Inside the removable probe of a laboratory homogenizer, a rotor shaft hangs in plastic bushes. This part sits on the shaft's upper end, carries the rotor's weight and takes the drive. Heights are from the top face of the upper bush.

- That face is PTFE, 11.6 mm across, with a 6.6 mm mouth. The rotor, about 40 g in all, hangs and turns on it.
- The 5.98 mm shaft ends in a shoulder at 2 mm. Above it an M4 x 0.7 right-hand stud reaches 8.5 mm.
- A plastic link with a 3.9 mm square end drives the part. The square extends from 10.5 to 20 mm, plugs in from above and must be free to tilt by about 1°.
- The surrounding bore is 12 mm.
- Speed is 35,000 rpm, clockwise seen from above. Torque is 0.04 N·m, and 0.34 N·m in a jam.
- It may meet the sample, water and ethanol, and is steamed at 121 °C.
- Quantity: 5,000 a year.

Three things meet in this collar: the shaft's thread, the link's square and a running face on PTFE. It is turned from 316L, which bears the sample and the steam, and then passivated.

A thread alone does not centre well enough for 35,000 rpm. The first 2 mm are therefore bored to 6.00 mm and fit the 5.98 mm shaft closely. The M4 thread follows, and the drive tightens it.

The socket is 4.2 mm square and 9 mm deep. The link enters 8.5 mm, with 0.3 mm of play for its tilt and 0.5 mm to spare at its end. A 4.3 mm hole goes first, so the broach cuts only the corners, and it runs 1.5 mm deeper to take the chips.

The outside is 9 mm. That leaves 1.5 mm of steel at the square's corners and 1.5 mm of air to the bore around it. The flat lower end bears on about 21 mm² of the bush, so the rotor's 0.4 N presses with only 0.02 MPa. The speed is what hurts: at its mean diameter of 7.5 mm the face rubs at 13.7 m/s, which makes 0.26 MPa·m/s. Unfilled PTFE bears only about 0.1 dry, so the bush as specified would wear fast whenever the sample does not wet it. Before the probe is made, the upper bush must change to carbon-filled PTFE, which bears roughly 0.5; its wear at this speed is still to be tested. The collar can stay as drawn.

The part in CadQuery (millimetres):

```python
"""Drive collar."""

import cadquery as cq

SOCKET = 4.2
SOCKET_DRILL = 4.3
CHIP_ROOM = 1.5
STUD_D = 4
STUD_L = 6.5
ROD_SEAT = 6
ROD_SEAT_L = 2
DRIVE_D, DRIVE_L = 9, 19
STUD_IN = ROD_SEAT_L + STUD_L

collar = (
    cq.Workplane("XY")
    .circle(DRIVE_D / 2)
    .extrude(DRIVE_L)
    .faces("<Z")
    .edges()
    .chamfer(0.3)
    .faces(">Z")
    .edges()
    .chamfer(0.5)
)

# Rod seat and stud hole from below
collar = collar.faces("<Z").workplane().hole(ROD_SEAT, ROD_SEAT_L)
collar = collar.faces("<Z").workplane().hole(STUD_D, STUD_IN)

# Square socket from above, with its drilled relief
collar = collar.faces(">Z").workplane().hole(SOCKET_DRILL, DRIVE_L - STUD_IN)
collar = (
    collar.faces(">Z")
    .workplane()
    .rect(SOCKET, SOCKET)
    .cutBlind(-(DRIVE_L - STUD_IN - CHIP_ROOM))
)

result = collar
```
